- The glowing left eye of a toy dragon, lit from behind by a 3 mm blue LED.
- It lies in a seat on the flat of the cheek. That flat passes through (x, y, z) = (11.2, -165, 148) mm with its normal along (1, -0.18, 0.1). The seat is 0.6 mm deep, but along its upper edge and at its rear tip the cheek falls away: from about y = -160 to -138, and behind about y = -105.5, no more than 0.1 mm of wall is left.
- Seat outline in side view (y, z, rounding), opened by a further 0.2 mm: (-164, 155.5, 1.5), (-160, 158.8, 3), (-142, 163.8, 8), (-123, 166, 9), (-110, 162, 5), (-104.5, 154.5, 0.6), (-113, 157.5, 3), (-120, 155, 2), (-161, 153.8, 1.5).
- The LED's axis, and so the pupil, is at y = -132.5, z = 160.
- The pupil must show with the light off.
- Small fingers must find nothing to pull.
- Yearly need: 100,000.

But for three corners, the seat settles the plan, which leaves thickness, edge and pupil. Tinted translucent ABS lets the LED through and bonds well to a head of the same plastic. The panel is moulded wholly in one half of the tool.

At 1.3 mm thick it stands 0.7 mm out of the flat. Its sides slope by 14°, so a fingernail slides off. The foot is drawn in to leave about 0.45 mm to the seat's wall, which takes up moulding tolerance and surplus glue.

On the brief's outline, the upper edge and the rear tip would give small fingers a hold. Where the seat's wall runs out, nearly the whole 1.3 mm of the edge would stand free, and a fingernail would get at the glue line. So the outline's corners (-160, 158.8) and (-142, 163.8) come down by 1.2 mm, to z = 157.6 and 162.6, and the rear tip (-104.5, 154.5) comes forward by 4 mm, to (-108.5, 155.9). The head's designer is asked to move the same three corners of the seat, which this eye is drawn to suit; without that, a gap of about 1.6 mm would open above it and one of over 4 mm behind its rear tip, and a fingernail would still get at the glue line. With both changed, the seat's wall is about 0.5 mm high at both places, and the pupil's ring still fits, just under 0.2 mm inside the upper edge of the panel's face.

The pupil is relief, so it shows unlit and can't wear off like print. A ring of 7.2 mm outside and 5.4 mm inside diameter stands 0.3 mm proud. The floor within it is sunk 0.3 mm, and a 3 mm dot rises in the middle, straight in front of the LED. The plastic under the sunk floor is still 1 mm thick.

The part in CadQuery (millimetres):

```python
"""Left eye. A translucent panel in front of its LED, with the rings of the pupil in relief.

It is drawn lying flat, not in its place on the toy: z = 0 is its foot on the seat's floor, x runs toward the tail and y up the cheek.
The origin lies 0.6 mm under the point (11.2, -165, 148) of the flat.
"""

import math
import cadquery as cq

HEAD_FLANK = cq.Plane((11.2, -165, 148), (0.18, 1, 0), (1, -0.18, 0.1))  # the flat of the cheek, which carries the eye
EYE = [(-164, 155.5, 1.5), (-160, 157.6, 3), (-142, 162.6, 8), (-123, 166, 9), (-110, 162, 5),
       (-108.5, 155.9, 0.6), (-113, 157.5, 3), (-120, 155, 2), (-161, 153.8, 1.5)]  # it keeps to where the seat has a wall; the head's seat must take the same corners
PUPIL, EYE_SEAT, EYE_THICK = (-132.5, 160), 0.6, 1.3


def slope(degrees):
    return math.tan(math.radians(degrees))


def ring(corners, height=0, inset=0):
    """The corners in space, moved in by inset."""
    flat = [cq.Vector(c[0], c[1], 0) for c in corners]
    ways = [b - a for a, b in zip(flat, flat[1:] + flat[:1])]
    hand = math.copysign(1, sum(p.cross(w).z for p, w in zip(flat, ways)))
    inward = [cq.Vector(-w.y, w.x, 0).normalized() * hand for w in ways]
    moved = [p + (inward[k - 1] + inward[k]) * (inset / (1 + inward[k - 1].dot(inward[k]))) for k, p in enumerate(flat)]
    return [cq.Vector(p.x, p.y, height) for p in moved]


def rounding(corners):
    """For each corner, the shares of the side before and the side after that its rounding takes."""
    share = lambda c, other: 0.5 if c[2] > 0.42 * math.dist(c[:2], other[:2]) else c[2] / math.dist(c[:2], other[:2])
    return [(share(c, corners[k - 1]), share(c, corners[(k + 1) % len(corners)])) for k, c in enumerate(corners)]


def outline(points, shares):
    """The wire of a ring, with its sides and its rounded corners."""
    edges = []
    for k, b in enumerate(points):
        a, c, (before, after), next_before = points[k - 1], points[(k + 1) % len(points)], shares[k], shares[(k + 1) % len(points)][0]
        edges.append(cq.Edge.makeBezier([b + (a - b) * before, b, b + (c - b) * after]))
        if after + next_before < 0.999:
            edges.append(cq.Edge.makeLine(b + (c - b) * after, c + (b - c) * next_before))
    return cq.Wire.assembleEdges(edges)


def plate(corners, start, end, draft, inset=0):
    """The outline at start, drawn to end and narrowing by the draft."""
    shares = rounding(corners)
    foot = outline(ring(corners, start, inset), shares)
    top = outline(ring(corners, end, inset + abs(end - start) * slope(draft)), shares)
    return cq.Workplane(obj=cq.Solid.makeLoft([foot, top], True))


def on_flank(corners, height):
    """Side-view corners, carried across onto the flat of the cheek."""
    n, o = HEAD_FLANK.zDir, HEAD_FLANK.origin
    points = [HEAD_FLANK.toLocalCoords(cq.Vector(o.x + (height - n.y * (y - o.y) - n.z * (z - o.z)) / n.x, y, z)) for y, z, *_ in corners]
    return [(p.x, p.y, *c[2:]) for p, c in zip(points, corners)]


pupil = cq.Workplane("XY", origin=(*on_flank([PUPIL], 0)[0], EYE_THICK - 0.3))

result = (
    plate(on_flank(EYE, -EYE_SEAT), 0, EYE_THICK, 14, 0.25)
    .union(pupil.circle(3.6).extrude(0.6))
    .cut(pupil.circle(2.7).extrude(0.6))
    .union(pupil.circle(1.5).extrude(0.6))
)
```
